The fixed face that a motor brake's friction disc is pressed against. Datum: the face toward the disc.

- Disc: is to bear only on a ring from 45 to 54 mm diameter, with 256 N and 2.2 N m.
- Three spacers, 6.5 mm across, support the plate on a 62 mm circle; M3 countersunk screws clamp it there. Nothing else centres it.
- A turning hub passes through the middle; its corners sweep 43.2 mm.
- Three M4 screws with 7 mm heads, on the same circle and 40 degrees counterclockwise from the spacers as seen from the winding, are dropped in and driven through the plate's plane.
- The motor's winding begins 4.5 mm behind the datum, and no screw head may come near it.
- The housing leaves 78 mm diameter.
- Made 20,000 times a year.

A flat ring with holes and notches is a blanking job, and plain DC01 steel is a good partner for a brake lining. The blank is then ground on both faces, because its flatness decides how evenly the disc bears.

The thickness is 2.8 mm. An M3 countersunk head needs about 1.9 mm of that, so the heads lie flush and 1.7 mm stays free in front of the winding. The cones of the three countersinks also centre the plate, which saves a register.

The bore is 45 mm: it clears the hub's corners by 0.9 mm and limits the disc to the ring asked for. The outside is 71.8 mm. Three notches 8 mm wide, open to the rim, let the 7 mm heads of the M4 screws through, so the finished brake can be bolted down without taking it apart. They reach in to 27 mm radius, just where the lining ends.

CAD program (build123d, mm):

```python
"""Brake plate. The cones of its three screws centre it."""

from build123d import *

POCKET_ANGLE = 30
BRAKE_D = 72
BRAKE_BOLT_R = 31
BRAKE_PLAY = 0.2
BRAKE_R = (BRAKE_D - BRAKE_PLAY) / 2
PLATE_T = 2.8
HEAD_NOTCH_W = 8
LINING_BORE = 45
BRAKE_SCREW_ANGLE = POCKET_ANGLE
SPACER_ANGLE = 110
CLEARANCE = {3: 3.4, 4: 4.5, 5: 5.5}


def rim_notches(width, angle):
    with BuildSketch() as sketch:
        with PolarLocations(BRAKE_BOLT_R + width / 2, 3, angle):
            SlotCenterToCenter(width, width)
    return sketch.sketch


COUNTERSINK_D = 6.9

with BuildPart() as part:
    with BuildSketch():
        Circle(BRAKE_R)
        Circle(LINING_BORE / 2, mode=Mode.SUBTRACT)
        add(rim_notches(HEAD_NOTCH_W, BRAKE_SCREW_ANGLE), mode=Mode.SUBTRACT)
    extrude(amount=PLATE_T)
    with Locations((0, 0, PLATE_T)):
        with PolarLocations(BRAKE_BOLT_R, 3, SPACER_ANGLE):
            CounterSinkHole(CLEARANCE[3] / 2, COUNTERSINK_D / 2, counter_sink_angle=90)

result = part.part
```
